This is the user's side of a two-part console case for an exercise machine. The rear half's rim is 262 mm wide and 255 mm high, with a lower edge that bows down about 15 mm; it has screw holes 119 mm either side of centre, at heights of 20 and 240 mm, for 2.9 mm tapping screws. The front holds a touch screen, centred at 89 mm, whose 246 x 160 mm glass sits on 0.5 mm foam tape 8 mm wide, with a 226 x 140 mm body reaching 9 mm behind the glass. A 246 x 76 x 2 mm window is centred at 210 mm, over three displays at -68, 0 and 68 mm that need a clear view of 50 x 19 mm. Behind it a 220 x 66 mm circuit board has six holes, at 0 and ±104 mm across and 28 mm above and below the window's centre; its front face lies 0.4 mm forward of the rim. Expect sweat and 5 to 40 °C. 2,000 a year.

Many seats and bosses in one visible face make this an injection moulding. ABS suits it, with 3 mm walls and 2 degrees of draft.

This half is 12 mm deep. The screen's glass rests 0.8 mm below the face, so its 9 mm body ends 2.2 mm inside the rim and leaves the rear half free.

Screen and window each lie in a recess 1 mm larger than they are. From 20 to 40 °C ABS grows about 0.35 mm more than glass over 246 mm; this widens the gaps, and the soft tape gives by the nearly 0.2 mm at each end. From 20 down to 5 °C the recess closes in on the glass by about 0.26 mm, and the 0.5 mm at each side takes that up. The screen's recess is deeper by the tape's 0.5 mm, so both panes rest at the same level. The opening behind the screen is 227 x 141 mm, which leaves a ledge of about 9.5 mm for the 8 mm tape. Three openings of 52 x 21 mm show the displays.

Ten 6 mm bosses with 2.3 mm pilot holes take the screws: four at the rim for the rear half, and six that end 0.4 mm forward of it for the board.

CAD program (CadQuery, mm):

```python
"""Console front."""

from math import hypot
import cadquery as cq

CONSOLE_W = 262
CONSOLE_H = 255
CHIN = 15
FACE = 12
CASE_SCREWS = [(x, y) for x in (-119, 119) for y in (20, 240)]
SCREEN, SCREEN_BODY, SCREEN_Y, LENS = (246, 160), (226, 140), 89, (246, 76, 2)
PANE_Z = FACE - 0.8
TAPE_T = 0.5
DIGITS_Y = 210
DIGITS_X = (-68, 0, 68)
BOARD_Z = 0.4
BOARD_SCREWS = [(x, y) for x in (-104, 0, 104) for y in (-28, 28)]


def outline(inset=0):
    """The console's rounded outline, with its sides moved in by inset."""
    w = CONSOLE_W / 2
    tip = -CHIN - 4
    rise = inset * hypot(w, tip) / w
    side, top, low = w - inset, CONSOLE_H - inset, tip * inset / w + rise
    corners = [(side, low), (side, top), (-side, top), (-side, low), (0, tip + rise)]
    return (
        cq.Sketch()
        .polygon(corners + corners[:1])
        .vertices(">X or <X")
        .fillet(12 - inset)
        .reset()
        .vertices("<Y")
        .fillet(400 - inset)
        .reset()
    )


def console_body(inset):
    return (
        cq.Workplane("XY")
        .placeSketch(outline(inset))
        .extrude(FACE - inset, taper=2)
        .faces(">Z")
        .edges()
        .fillet(4 - inset)
    )


def window(width, height, r, at, z=0):
    """A cutter with rounded corners, from z upward."""
    return (
        cq.Workplane("XY", origin=(*at, z))
        .box(width, height, FACE, centered=(True, True, False))
        .edges("|Z")
        .fillet(r)
    )


def pegs(places, z0, z1, d, draft=1):
    """Bosses of diameter d at z0 that widen toward z1."""
    return (
        cq.Workplane("XY", origin=(0, 0, z0))
        .pushPoints(places)
        .circle(d / 2)
        .extrude(z1 - z0, taper=-draft)
    )


def holes(places, d, z0, z1):
    return cq.Workplane("XY", origin=(0, 0, z0)).pushPoints(places).circle(d / 2).extrude(z1 - z0)


result = (
    console_body(0)
    .cut(console_body(3))
    .cut(window(SCREEN[0] + 1, SCREEN[1] + 1, 7.5, (0, SCREEN_Y), PANE_Z - TAPE_T))
    .cut(window(LENS[0] + 1, LENS[1] + 1, 5.5, (0, DIGITS_Y), PANE_Z))
    .cut(window(SCREEN_BODY[0] + 1, SCREEN_BODY[1] + 1, 2, (0, SCREEN_Y)))
)
for x in DIGITS_X:
    result = result.cut(window(52, 21, 1, (x, DIGITS_Y)))

for places, z in ((CASE_SCREWS, 0), ([(x, y + DIGITS_Y) for x, y in BOARD_SCREWS], BOARD_Z)):
    result = result.union(pegs(places, z, FACE - 2, 6)).cut(holes(places, 2.3, 0, FACE - 3))
```
